- Pressure plate of a small friction clutch, between a spring stack and a bronze washer.
- Shaft: 7.97 mm, with two flats 6.37 mm apart. The plate must slide along it but not turn on it; otherwise a slipping clutch would unscrew the nut behind the springs.
- Washer: 8 x 16 x 1 mm, on one side.
- Disc springs: 16 mm across, on the other side. They press with 750 N along their outer edge.
- All this lies in a recess 18 mm across. The plate may be 2 mm thick at most.
- The clutch slips at 1.4 N m, half of it through this plate.
- Greased, indoors in a sealed hull. 400 a year.

The springs press on a thin circle and the washer wants an even load, so a stiff flat disc goes between them. It is 16 mm across, like both neighbours, and stays clear of the recess by 1 mm all round.

Its hole has two flats, 6.4 mm apart, that slide on the shaft's. They take 0.7 N m. Each flat bears on one half of its length, 2.4 mm, at a lever of about 1.6 mm. That is 0.7 / (2 x 0.0016) = 219 N on 2.4 x 1.5 mm, or 61 MPa. So 1.5 mm of 420 stainless is enough.

A flat profile like this is laser-cut from sheet, and the hole is then broached, since the flats must fit closely.

The model, in build123d:

```python
"""Slip plate."""

from build123d import *

JOURNAL_D, JOURNAL_FLATS, SLIP_D, SLIP_PLATE_T = 8, 6.4, 16, 1.5


def double_d(d, flats):
    with BuildSketch() as outline:
        Circle(d / 2)
        Rectangle(2 * d, flats, mode=Mode.INTERSECT)
    return outline.sketch


outside = SLIP_D
bore = JOURNAL_D
flats = JOURNAL_FLATS
thickness = SLIP_PLATE_T

with BuildPart() as disc:
    with BuildSketch():
        Circle(outside / 2)
        add(double_d(bore, flats), mode=Mode.SUBTRACT)
    extrude(amount=thickness)

result = disc.part
```
